The rover finds its heading with a satellite compass on top of its front mast. The compass stands on four hollow posts, 10 mm in diameter and 130 mm tall, and I need the plate on which those posts stand.

Origin: the middle of the four posts, y toward the rear. The posts are at (±30, ±30). M6 screws come up through plate and posts into the compass, with their heads below the plate. The mast is off centre, at (0, -15). Its top is a flat face 35 mm in diameter, with an M10 thread in the middle and a 4 mm pin hole 11.5 mm behind that.

The compass weighs 1.5 kg, 172 mm above the mast's top, and jolts reach three times its weight in any direction. If it turns on the mast, the heading is wrong. Two plates a year; it stands in the rain.

One M10 screw holds the plate down, but alone it would let the compass turn with a knock. One 4 mm spring pin beside it would limit that turn but not end it: the screw has 0.5 mm of play all round in its 11 mm hole, so the plate could still swing about the pin by 0.5 / 11.5 = 0.043 rad, or 2.5° either way, and the heading with it. So the plate has two pin holes, at (0, -3.5) and (0, -26.5), one on each side of the screw. The mast's top has a hole for the first pin only; its designer is asked for a second, of the same width and depth, 11.5 mm ahead of the thread. Two pins fix the heading and bring the compass back to the same angle after service. Their holes are drilled in a jig, for a tight fit.

The plate is 80 mm square. That leaves 6.7 mm of metal outside the 6.6 mm holes for the posts' screws. Their heads clear the mast's top face by 11 mm, so a key reaches them from below.

A jolt gives 44 N × 172 mm = 7.6 N m. Along the line through the screw's and the pins' holes, where the plate is weakest, 61 mm of its width is left, and 5 mm of 6061-T6 sees 7,600 / (61 × 5² / 6) = 30 MPa.

With only through holes and 8 mm corners, it is laser-cut from sheet, tumbled and anodised.

CAD program (FreeCAD, mm):

```python
"""Cage base."""

import FreeCAD as App
import Part
from FreeCAD import Vector

Z = Vector(0, 0, 1)
CLEAR = {3: 3.4, 4: 4.5, 5: 5.5, 6: 6.6, 8: 9, 10: 11, 12: 12.5}  # clearance holes
DOWEL_D = 4  # slotted spring pins, in drilled holes
PLUG_DOWEL_Y = 11.5  # one pin behind the mast's thread, one ahead of it
CAGE_W = 80
CAGE_T = 5
CAGE_ROD = 30
CAGE_Y = 15  # behind the mast's axis, so that the compass stays behind the bumper


def drill(piece, d, depth, way, *points):
    """The piece with holes from the points along way."""
    return piece.cut([Part.makeCylinder(d / 2, depth, p, way) for p in points])


def corners(x, y):
    return [Vector(i * x, j * y, 0) for i in (1, -1) for j in (1, -1)]


def cage_plate(length, width, thick, *holes):
    plate = Part.makeBox(length, width, thick, Vector(-length / 2, -width / 2, 0))
    plate = plate.makeFillet(8, [e for e in plate.Edges if abs(e.CenterOfMass.z - thick / 2) < 0.01])
    plate = drill(plate, CLEAR[6], thick, Z, *corners(CAGE_ROD, CAGE_ROD))
    for d, y in holes:
        plate = drill(plate, d, thick, Z, Vector(0, y, 0))
    return plate


def make_cage_base():
    return cage_plate(CAGE_W, CAGE_W, CAGE_T, (CLEAR[10], -CAGE_Y), *[(DOWEL_D, s * PLUG_DOWEL_Y - CAGE_Y) for s in (1, -1)])


result = make_cage_base()
Part.show(result)
```
